An underwater vehicle needs about 9.5 kg of ballast, weighed in sea water, under its buoyant bow. It must come off in steps of no more than 1.5 kg, so that instruments can be added. Please design one plate that makes up the whole stack.

The stack hangs from the flat underside of a cross bar, on two M6 screws 36 mm apart across the vehicle. Measured from that line of screws, there is room 80 mm ahead and 80 mm behind. In the lowest 20 mm of the stack the hull closes in, and only 50 mm is free ahead. Side plates stand 174 mm apart, centred on the screws. The stack may be 72 mm high.

It lives in salt water beside anodised aluminium, which two zinc anodes on the frame protect, and is handled on deck. We build ten vehicles a year.

The steps and the height lead to seven plates of 10 mm. Lead would be smaller, but it is soft and unpleasant to handle, and the room allows steel. 316 stainless stands up to sea water and is simply laser-cut. It is nobler than aluminium and would corrode the bar it hangs from, so it relies on the frame's zinc anodes, which must be renewed before they are used up.

A plate of 164 by 120 mm leaves 5 mm at each side. Its volume is 194 cm³, so it weighs 1.55 kg in air and 194 × (8.0 − 1.025) = 1.35 kg in sea water. Seven give 9.5 kg.

The holes sit 16 mm off the middle. Most plates hang with the long end forward, reaching 76 mm ahead of the screws. The lowest two are turned end for end and reach only 44 mm, which clears the hull, so one plate serves both places. The holes are 8 mm for M6, which lets seven laser-cut plates line up without drilling. Corners are rounded to 15 mm for the hands. The laser leaves square edges that can cut a hand, so all of them, those of the holes too, are chamfered by 0.5 mm.

CAD program (build123d, mm):

```python
"""Ballast plate. The origin is the middle of its underside; the line of screws lies at y = 16, and the long end points to -y."""

import math
from typing import NamedTuple
from build123d import *

Z = Vector(0, 0, 1)
BASE = (Align.CENTER, Align.CENTER, Align.MIN)
PITCH = {2: 0.4, 3: 0.5, 4: 0.7, 5: 0.8, 6: 1.0, 8: 1.25, 10: 1.5, 12: 1.75, 14: 2.0}  # ISO 261 coarse


def tan(angle):
    return math.tan(math.radians(angle))


class Holes(NamedTuple):
    """Holes of one size. spots: each mouth and the way in. kind: through, blind, flat, ream, tap or blind tap."""
    spots: list
    d: float
    depth: float
    kind: str = "through"
    sink: float = 0
    pitch: float = 0

    @property
    def lead(self):
        return self.pitch or PITCH[self.d]

    @property
    def core(self):
        return round((self.d - self.lead) * 10 + 0.01) / 10 if self.d != 8 else 6.8


def row(points, along):
    return [(Vector(p), Vector(along)) for p in points]


def down(points, z):
    return row([(*p, z) for p in points], -Z)


def drill(*tables):
    """Cuts holes into the part that is being built. Threads are plain, at the major diameter."""
    for h in tables:
        with Locations(*[Plane(origin=at, z_dir=along) for at, along in h.spots]):
            Cylinder(h.d / 2, h.depth, align=BASE, mode=Mode.SUBTRACT)
            if h.kind in ("blind", "blind tap"):
                r, end = (h.core / 2, h.depth + 2 * h.lead) if h.kind == "blind tap" else (h.d / 2, h.depth)
                Cylinder(r, end, align=BASE, mode=Mode.SUBTRACT)
                with Locations((0, 0, end)):
                    Cone(r, 0, r / tan(59), align=BASE, mode=Mode.SUBTRACT)
            if h.sink:
                Cone(h.sink / 2, 0, h.sink / 2, align=BASE, mode=Mode.SUBTRACT)


BALLAST = (164, 120, 10)
BALLAST_AHEAD = 16
BALLAST_EDGE = 0.5  # chamfer that spares the hands the laser's sharp edges
BALLAST_HOLES = [Holes(down([(18, BALLAST_AHEAD), (-18, BALLAST_AHEAD)], BALLAST[2]), 8, BALLAST[2])]

with BuildPart() as part:
    with BuildSketch():
        RectangleRounded(*BALLAST[:2], 15)
    extrude(amount=BALLAST[2])
    drill(*BALLAST_HOLES)
    chamfer(part.edges().filter_by(Axis.Z, reverse=True), BALLAST_EDGE)

result = part.part
```
